The thumb cord of a prosthetic hand is anchored through an M3 cap screw with a soft spring under its head, so that the thumb can stop early. We need the piece that ends the spring's give and then passes the pull on directly.

Measure from the underside of the screw's head, which is 5.5 mm across. A fixed steel plate faces it 20 mm away at rest, with a 3.2 mm hole for the screw. The spring fills that 20 mm; its inside diameter is 4.5 mm, and it goes solid at about 11.3 mm. The head must travel exactly 6.5 mm toward the plate and then stop hard. The cord can pull with 280 N. Sweat and rain get in. Quantity: 200 a year.

A travel of 6.5 mm out of 20 mm leaves 13.5 mm, and that is the sleeve's length. It is longer than the solid spring, so the sleeve always lands first.

The ring between screw and spring is narrow. Tube of 4 mm with a 0.4 mm wall fits it: the 3.2 mm bore clears the screw by 0.1 mm a side, and the spring has 0.25 mm outside. The wall's section is 4.5 mm², so 280 N makes 62 MPa, which is easy for 304 stainless steel. The bore equals the plate's hole, so nearly the whole end face bears.

Drawn tube only needs sawing to length and tumbling to take off the burrs. I bond the sleeve under the screw's head, so that the two come out together.

The model, in FreeCAD:

```python
"""Thumb stop sleeve."""

import FreeCAD as App
import Part
from FreeCAD import Vector

SPRING_FITTED = 20
GIVES = {"thumb": 6.5, "finger": 5.5, "ring": 1, "little": 1}
SLEEVE_D = 4
SLEEVE_WALL = 0.4


def sleeve(outside, bore, length):
    body = Part.makeCylinder(outside / 2, length)
    hole = Part.makeCylinder(bore / 2, length + 2, Vector(0, 0, -1))
    return body.cut(hole)


kind = "thumb"

result = sleeve(SLEEVE_D, SLEEVE_D - 2 * SLEEVE_WALL, SPRING_FITTED - GIVES[kind])
Part.show(result)
```
